The camera gimbal on our drone hangs from a post made of two equal upright plates, their inner faces 20 mm apart; 800 plates a year. Work from the upper fixing line.

Upper and lower blocks: two M3 screws each, 11 mm apart fore and aft, at 0 and 98 mm down. The upper block's corner radius ends 4.8 mm above the upper line; the lower block's begins 6.1 mm below the lower line.
Two 6 mm round spacers join the pair on the centre line, at 22 and 72 mm down, one M3 screw each.

Motor and sensor leads are tied to the plate between the spacers. About 0.6 kg hangs on the pair, centred 62 mm ahead, and must survive 3 g.

The load tips the post forward, in the plane of the plates, where they are strong. It is 18 N at 62 mm, or 0.55 N m per plate. Phenolic laminate of 2 mm is light and enough: at the window the section modulus is 154 mm³, which gives under 4 MPa. It is routed and drilled flat, and both sides are the same piece.

Each plate is 22 mm wide, with 5.5 mm from screw centre to edge. It runs from 4.5 mm above the upper screws, clear of the block's radius, to 5.5 mm below the lower ones, 0.6 mm short of the lower block's radius. An end 7 mm below would be 0.9 mm too far: it would ride up on that radius by about 0.1 mm, and the plate couldn't lie flat.

An 8 × 34 mm window between the spacers gives cable ties something to loop round. Sideways the thin plates are weak, so the two spacers make them act as a frame.

CAD program (CadQuery, mm):

```python
"""Post side. Drawn in (y, z): y runs aft from the post's middle, z up from a plane 50 mm above the upper fixing line."""

import cadquery as cq

PLATE = 2
CLEAR = 3.2
POST_DEEP = 20
POST_SCREW = 5.5
POST_HEAD_Z, POST_FOOT_Z, POST_RUNGS = -50, -148, (-72, -122)
SIDES = (1, -1)


top, bottom = POST_HEAD_Z + 4.5, POST_FOOT_Z - 5.5  # both ends stop short of the blocks' corner radii

window = (
    cq.Workplane("XY", origin=(0, sum(POST_RUNGS) / 2, 0))
    .box(8, 34, PLATE)
    .edges("|Z")
    .fillet(3.5)
)

result = (
    cq.Workplane("XY", origin=(0, (top + bottom) / 2, 0))
    .box(POST_DEEP + 2, top - bottom, PLATE)
    .edges("|Z")
    .fillet(3)
    .faces(">Z")
    .workplane(origin=(0, 0, 0))
    .pushPoints([(s * POST_SCREW, z) for s in SIDES for z in (POST_HEAD_Z, POST_FOOT_Z)] + [(0, z) for z in POST_RUNGS])
    .hole(CLEAR)
    .cut(window)
)
```
